The front pivot of a drone's tilting tail motor needs a pin. It must stay fixed in a nylon wall 5.4 mm thick, bored 2.92 mm, and a cradle's nylon cheek, 5 mm thick and bored 3.2 mm, swings on it 45° each way, 0.6 mm beyond the wall; on the wall's other side the end of a boom tube with a 15 mm bore butts against it, with its axis 4 mm from the pin's. Thrust and the kick of the spinning propeller load the cheek with up to 30 N across the pin, the cradle must not slide off yet has to come apart for repair, and ten pins a year are enough.

The pin is 3 mm stainless steel, turned with head, shank and groove in one chucking. In the 2.92 mm hole it is a press fit, so it stands still, and the cheek turns on it with 0.1 mm all round.

The load acts 3.1 mm out from the wall: 30 N × 3.1 mm on 2.65 mm³ is 35 MPa, which is little for this steel.

A head 5 mm across and 1.2 mm thick stops the pin at the wall. Its edge reaches 4 + 2.5 = 6.5 mm from the boom's axis, so it lies inside the tube with 1 mm to spare. At the free end a 2.3 mm groove takes a standard clip, which a screwdriver removes. The groove starts 11.3 mm under the head, 0.3 mm past the cheek, so the cradle swings freely. The whole shank is 13.2 mm long, with a chamfer to start it in the hole.

The part in OpenSCAD (millimetres):

```openscad
// Hinge pin. Pressed into the mount up to its head; the cradle turns on its end, behind a clip

$fn = 96;

LEAD_IN = 0.3;
HINGE_CLIP = [2.3, 6, 0.6];
GROOVE_PLAY = 0.1;
BOOM_Y = [60, 340];
TAIL_Y = 362;
CRADLE_L = 32;
CHEEK_T = 5;
HINGE_D = 3;
HINGE_GAP = 0.6;
HINGE_HEAD = [5, 1.2];
HINGE_TIP = 1.2;
MOUNT_FACE_Y = -CRADLE_L / 2 - HINGE_GAP;
SOCKET_FLOOR_Y = BOOM_Y[1] - TAIL_Y;
HINGE_GROOVE_Z = MOUNT_FACE_Y - SOCKET_FLOOR_Y + HINGE_GAP + CHEEK_T + 0.3;  // from under the pin's head
HINGE_L = HINGE_GROOVE_Z + HINGE_CLIP[2] + GROOVE_PLAY + HINGE_TIP;

module pin() {
    rotate_extrude()
        polygon([
            // head
            [0, -HINGE_HEAD[1]],
            [HINGE_HEAD[0] / 2, -HINGE_HEAD[1]],
            [HINGE_HEAD[0] / 2, 0],
            [HINGE_D / 2, 0],
            // clip groove
            [HINGE_D / 2, HINGE_GROOVE_Z],
            [HINGE_CLIP[0] / 2, HINGE_GROOVE_Z],
            [HINGE_CLIP[0] / 2, HINGE_L - HINGE_TIP],
            [HINGE_D / 2, HINGE_L - HINGE_TIP],
            // chamfered tip
            [HINGE_D / 2, HINGE_L - LEAD_IN],
            [HINGE_D / 2 - LEAD_IN, HINGE_L],
            [0, HINGE_L]
        ]);
}

pin();
```
